A steel piston slides in a hard-anodised aluminium barrel of 120 mm bore, in grease, with strokes of up to 158 mm all day. Steel must never touch the bore. We need the ring that runs between them.

The piston offers a seat of 111 mm diameter and 21 mm length. At one end is a fixed lip of 118.5 mm. At the other end the seat stops at the end of a coil spring, 116 mm outside and 84 mm inside, which goes on after the ring. Side load is small, since the rod is guided elsewhere. The ring may run 40 °C warmer than when it was made. Yearly need: 600, two per machine.

Acetal slides well on a hard, greased surface and won't score it. It also grows about ten times as much as steel: 119 mm x 0.00011 x 40 °C = 0.5 mm. So the ring is 118.9 mm outside, which leaves 1.1 mm in the bore when cold and about half of that when hot. It still stands 0.2 mm proud of the steel lip all round, so plastic touches first.

The bore is 110.92 mm, a light press of 0.08 mm on the seat. That strains the ring by only 0.07%, so it won't crack with time.

It is 20 mm long in the 21 mm seat. The spring therefore bears on the piston and not on the plastic, yet its 116 mm rim keeps the ring from walking off. No split or groove is needed. At 600 a year, turning is cheaper than a mould.

CAD program (CadQuery, mm):

```python
"""Piston ring."""

import cadquery as cq

PRESS = 0.08
LEAD_IN = 0.8
BALANCER_BORE = 120
PISTON_THICK = 25

PISTON_D = BALANCER_BORE - 9

result = (
    cq.Workplane("XY", origin=(0, 0, 1))
    .circle((BALANCER_BORE - 1.1) / 2)
    .circle((PISTON_D - PRESS) / 2)
    .extrude(PISTON_THICK - 5)
    .edges("%CIRCLE")
    .chamfer(LEAD_IN)
)
```
